Each landing strut of our quadcopter needs a fitting that joins it to the underside of the centre box.

Take the centre of the screw pattern on the box's flat underside as datum. The strut's axis passes through it, within 0.2 mm, and leans outward by 20° from vertical on its way down. The strut is a 16 mm tube with a 1 mm wall, and its end stops 6.2 mm from the plate, measured along the axis. M3 nuts sit in the plate 10 mm inboard and outboard and 14 mm fore and aft. A button head, 5.7 mm across and 1.65 high, stands under the plate 2 mm outboard of the datum and must be cleared.

A hard landing that one strut takes first pushes up with 150 N: about 1.5 kg of box, arms and drives, stopped at 10 g. In flight the strut pulls down with 20 N. It must come out with hand tools, with the box closed. 8,000 a year, used outdoors.

Push and pull get separate paths. Landing load goes from the strut's end to a shoulder, so it doesn't depend on friction. The pull in flight is held by pinching.

The sleeve takes 38 mm of strut in a 16.1 mm bore, which lets it slide home. A 1.6 mm slit on the outer side is closed by two M2.5 screws. At 300 N each they could hold up to 2 x 600 x 0.2 = 240 N, against 20. Both faces of the lugs have a nut pocket, so the screws can be fitted from whichever side a driver reaches.

The flange is 28 x 36 mm and 4 mm thick, with its four screws beside the sleeve, where they go in from below. A pocket 12.5 mm across, above the shoulder, clears the button head and cores the thick middle.

It is moulded in PA6-GF30, parting through the slit, with slides for the bore and the flange's face. The flange holes are drilled afterwards.

CAD program (CadQuery, mm):

```python
"""Leg socket. The origin is on the skid's axis, at the strut's foot; z runs up the leaning strut and x points outward. The centre of the screw pattern under the box is at z = 294.2."""

import math
import cadquery as cq

SHEET = 2  # every plate
DRAFT = 1
PIN_DRAFT = 0.6
LEAD_IN = 0.5
M3_HOLE = 3.4
M25_HOLE = 2.9
ARM_Z = 310.5
BOX_H = 36  # between the plates
BELLY_Z = ARM_Z - BOX_H / 2 - SHEET
LEG_D, SLEEVE_D = 16, 19.6
SPLAY, TRACK = 20, 315
STRUT_FROM, STRUT_L = 10, 278  # between the shoulder at its foot and the one in this socket
SLIT = 1.6  # left open in every leg fitting
PINCH_X, PINCH_W, PINCH_R = 11.5, 8, 4.5  # lugs; the width is between head and nut
TRAP_AF, TRAP_H = 5.1, 2  # a pocket on both faces of each pair of lugs, so that the M2.5 nut's whole hexagon is held on either side
TRAP_TURN = 30  # a flat faces the end of the lug, where the melt meets
SOCKET_FROM, SOCKET_SLIT_TO, SOCKET_PINCHES = 250, 284, (255, 269)
SOCKET_BORE = LEG_D + 0.1  # the strut slides home, and is gripped before the lugs meet
FLANGE_W, FLANGE_L, FLANGE_T, FLANGE_EDGE = 28, 36, 4, 4  # its screws go in from below, beside the sleeve
HEAD_POCKET_D = 12.5  # cores the flange and clears a bottom screw's head
CAP_D = 28
SKID_Z = CAP_D / 2


def tan(degrees):
    return math.tan(math.radians(degrees))


def quarters(points):
    """The points and their mirror images in both axes."""
    return sorted({(sx * x, sy * y) for x, y in points for sx in (1, -1) for sy in (1, -1)})


def both_sides(half):
    """A closed outline from its half at +y."""
    return [*half, *[(x, -y) for x, y in reversed(half) if y]]


def strut_x(z):
    """How far out the strut's axis lies at a height."""
    return TRACK / 2 - (z - SKID_Z) * tan(SPLAY)


FLANGE_X = round(strut_x(BELLY_Z))
FLANGE_HOLES = [(FLANGE_X + dx, dy) for dx, dy in quarters([(FLANGE_W / 2 - FLANGE_EDGE, FLANGE_L / 2 - FLANGE_EDGE)])]


def level(z):
    """The level plane at a height of the frame, as a leg fitting sees it."""
    return cq.Plane(cq.Location((0, 0, 0), (0, 1, 0), SPLAY) * cq.Location((-TRACK / 2, 0, z - SKID_Z)))


def nut_trap(depth):
    """The pocket for an M2.5 nut, which bears at z = 0."""
    height = depth + 1
    corners = 1 / math.cos(math.radians(30))
    return (
        cq.Workplane("XY")
        .polygon(6, TRAP_AF * corners)
        .workplane(offset=height)
        .polygon(6, (TRAP_AF + 2 * height * tan(DRAFT)) * corners)
        .loft(ruled=True)
        .rotate((0, 0, 0), (0, 0, 1), TRAP_TURN)
    )


def pinch_sleeve(start, end, slit_to, pinches):
    """A sleeve for a strut, slit on its outer side between pairs of lugs, before the bore."""
    sleeve = cq.Workplane("XY", origin=(0, 0, start)).circle(SLEEVE_D / 2).extrude(end - start)
    lugs = (
        cq.Workplane("XZ")
        .pushPoints([(PINCH_X - PINCH_R, z) for z in pinches])
        .slot2D(4 * PINCH_R, 2 * PINCH_R)
        .extrude(PINCH_W / 2 + TRAP_H, both=True, taper=DRAFT)
    )
    holes = (
        cq.Workplane("XZ")
        .pushPoints([(PINCH_X, z) for z in pinches])
        .circle(M25_HOLE / 2)
        .extrude(SLEEVE_D, both=True)
    )
    sleeve = sleeve.union(lugs).cut(holes)
    trap = nut_trap(TRAP_H)
    for z in pinches:
        for side in (1, -1):
            sleeve = sleeve.cut(
                trap.rotate((0, 0, 0), (1, 0, 0), side * 90).translate((PINCH_X, -side * PINCH_W / 2, z))
            )
    slit = cq.Workplane("XY", origin=(0, 0, start)).box(SLEEVE_D, SLIT, slit_to - start, centered=(False, True, False))
    return sleeve.cut(slit)


def shelf(seat, half_plan, corner, thickness):
    """A slab under a level seat, with round outer corners; its underside rises toward both ends, for draft."""
    reach = max(y for x, y in half_plan)
    outline = both_sides(half_plan)
    plan = cq.Sketch().polygon([*outline, outline[0]]).vertices(">Y or <Y").fillet(corner)
    rise = 2 * reach * tan(PIN_DRAFT)
    section = (
        cq.Workplane(cq.Plane(seat.origin, seat.yDir, seat.xDir))
        .polyline([(-2 * reach, 1), (-2 * reach, rise - thickness), (0, -thickness), (2 * reach, rise - thickness), (2 * reach, 1)])
        .close()
        .extrude(TRACK)
    )
    return cq.Workplane(seat).placeSketch(plan).extrude(-thickness - 1).intersect(section)


def leg_bore(diameter, mouth, end):
    """The seat of a 16 mm tube along z, with a lead-in at its mouth."""
    r = diameter / 2
    return (
        cq.Workplane("XZ")
        .polyline([(0, mouth), (r + LEAD_IN, mouth), (r, mouth + LEAD_IN), (r, end), (0, end)])
        .close()
        .revolve(360, (0, 0, 0), (0, 1, 0))
    )


seat, shoulder = level(BELLY_Z), STRUT_FROM + STRUT_L
reach, bulge = FLANGE_W / 2, tan(DRAFT) * FLANGE_L / 2
flange = [(FLANGE_X + reach + bulge, 0), (FLANGE_X + reach, FLANGE_L / 2), (FLANGE_X - reach, FLANGE_L / 2), (FLANGE_X - reach - bulge, 0)]

above_seat = cq.Workplane(seat).center(FLANGE_X, 0).rect(TRACK, TRACK).extrude(TRACK)
head_pocket = cq.Workplane("XY", origin=(0, 0, shoulder)).circle(HEAD_POCKET_D / 2).extrude(SLEEVE_D, taper=-DRAFT)
screw_holes = cq.Workplane(seat).pushPoints(FLANGE_HOLES).circle(M3_HOLE / 2).extrude(-FLANGE_T)

result = (
    pinch_sleeve(SOCKET_FROM, shoulder + SLEEVE_D, SOCKET_SLIT_TO, SOCKET_PINCHES)
    .cut(above_seat)
    .union(shelf(seat, flange, FLANGE_EDGE, FLANGE_T))  # under the bottom plate
    .cut(leg_bore(SOCKET_BORE, SOCKET_FROM, shoulder))
    .cut(head_pocket)
    .cut(screw_holes)
)
```
